Each side of a robot's head ends in a disc inside a glowing ring. That disc is yours: it hides three screws, holds the ring down, and must come off without damage when a technician opens the head.

Measure along the ear axis from the middle of the head. The side panel's floor is at 120.5. Two fixed catches rise from it, opposite each other, with barbs 4 mm wide that reach 0.6 mm inward past a radius of 7 mm. Each barb holds from about 3 to 7 mm above the floor. The panel is ABS, and its barbs lead in at 25 degrees to the ear axis and let go at 60. The light ring has a ledge at 134, from radius 45.5 to 48.7, and its rim stands up to 142.5. A lamp board with a 24 mm hole surrounds the catches, and its screw heads end at 127.

Hands touch it all day. We need 3,000 a year, in the head's white.

A cap that hides screws shouldn't show one of its own, so it snaps on. It is a shallow ABS disc, 97 mm across and 2.5 mm thick in the middle, moulded with two springy tabs.

Its edge rests on the ring's ledge at 134, so the snaps hold the light ring down as well. The face stays below the ring's rim, which shields the cap's edge from fingers and knocks; a technician is to pull it off with a suction cup.

The tabs hang through the hole in the lamp board, just inside the catches. Each is 10 mm wide and 1.2 mm thick at its tip, with an eye 5.2 mm wide that drops over the 4 mm barb. To pass the barb a tab bends 0.6 mm over about 11.6 mm. At the 1.5 mm root the strain is 1.5 x 1.5 x 0.6/11.6² = 1%, which ABS should bear repeatedly.

The lower edge of each eye slopes at 30 degrees to the ear axis, so that a suction cup frees the cap. Bending a tab takes only 2200 x 10 x 1.5² x 0.01/(6 x 11.6) = 7 N, but dry ABS on ABS rubs at 0.5 or more. A square edge would slide on the barb's own 60 degree slope. Each tab would then need 7 x (1.73 + 0.5)/(1 - 1.73 x 0.5), about 115 N, and from a friction of 0.58 it would lock; a 50 mm suction cup pulls about 100 N in all. With the sloping edge it is the barb's tip that slides, on the eye's 30 degrees, and both tabs together let go at 2 x 7 x (0.58 + 0.5)/(1 - 0.58 x 0.5) = 21 N. The panel's barbs stay as they are.

The tabs taper toward their tips for release. The eyes lie across the mould's opening direction, so two slides form them.

CAD program (CadQuery, mm):

```python
"""Ear cap."""

from math import atan2, cos, radians, sin, tan
import cadquery as cq

WALL = 2.5
DRAFT, PIN_DRAFT = 1, 0.6
SNAP_BARB, SNAP_SILL = 0.6, 3  # depth of a catch, and its height over the floor
SNAP_SLOPE = 30  # of the eye's lower edge to the ear axis; on the catch's own 60 degrees the tabs could lock
EAR_FLOOR = 118
CAP_R, CAP_X, CAP_SNAP_R = 48.5, 134, 7


def pad(plane, w, h, r, length, draft):
    """A rounded block that rises from a plane and widens by the draft."""
    grow = length * tan(radians(draft))
    start, end = (cq.Sketch().rect(w + 2 * g, h + 2 * g).vertices().fillet(r + g) for g in (0, grow))
    return cq.Workplane(plane).placeSketch(start, end.moved(cq.Location((0, 0, length)))).loft(ruled=True)


def snap_tab(t, length):
    """The springy half of a loop snap. The floor that it holds to is z = 0, and the catch stands at +x."""
    return pad(cq.Plane((-t / 2, 0, 0.5), (1, 0, 0), (0, 0, 1)), t, 10, 0.3, length, PIN_DRAFT).cut(snap_eye(5))


def snap_eye(length):
    """Its lower edge slopes just under the catch's tip, which slides off it when the cap is pulled."""
    tip, top = SNAP_SILL + 0.3, SNAP_SILL + 0.6
    front, back = ((tip - z) * tan(radians(SNAP_SLOPE)) - SNAP_BARB for z in (0, top))
    sill = cq.Workplane("XZ").polyline([(-4, 0), (-4, top), (back, top), (front, 0)]).close().extrude(4, both=True)
    return pad(cq.Plane((-3, 0, SNAP_SILL + 1.5), (0, 1, 0), (1, 0, 0)), 5.2, 7, 0.3, length, DRAFT).cut(sill)


under = CAP_X + 1.5
top = under + WALL

# the top bends down to the rim at radius 30, in an arc of radius 150
fall = atan2(top - (CAP_X + 2), CAP_R - 30)
reach = 150 * tan(fall / 2)

cap = (
    cq.Workplane("XZ")
    .moveTo(0, under)
    .lineTo(0, top)
    .lineTo(30 - reach, top)
    .tangentArcPoint((30 + reach * cos(fall), top - reach * sin(fall)), relative=False)
    .lineTo(CAP_R, CAP_X + 2)
    .lineTo(CAP_R, CAP_X)
    .lineTo(CAP_R - 4, CAP_X)
    .lineTo(30, under)
    .close()
    .revolve(360, (0, 0), (0, 1))
)

tab = snap_tab(1.2, under - EAR_FLOOR - WALL).translate((CAP_SNAP_R, 0, EAR_FLOOR + WALL))
cap = cap.union(tab).union(tab.rotate((0, 0, 0), (0, 0, 1), 180))

result = cap
```
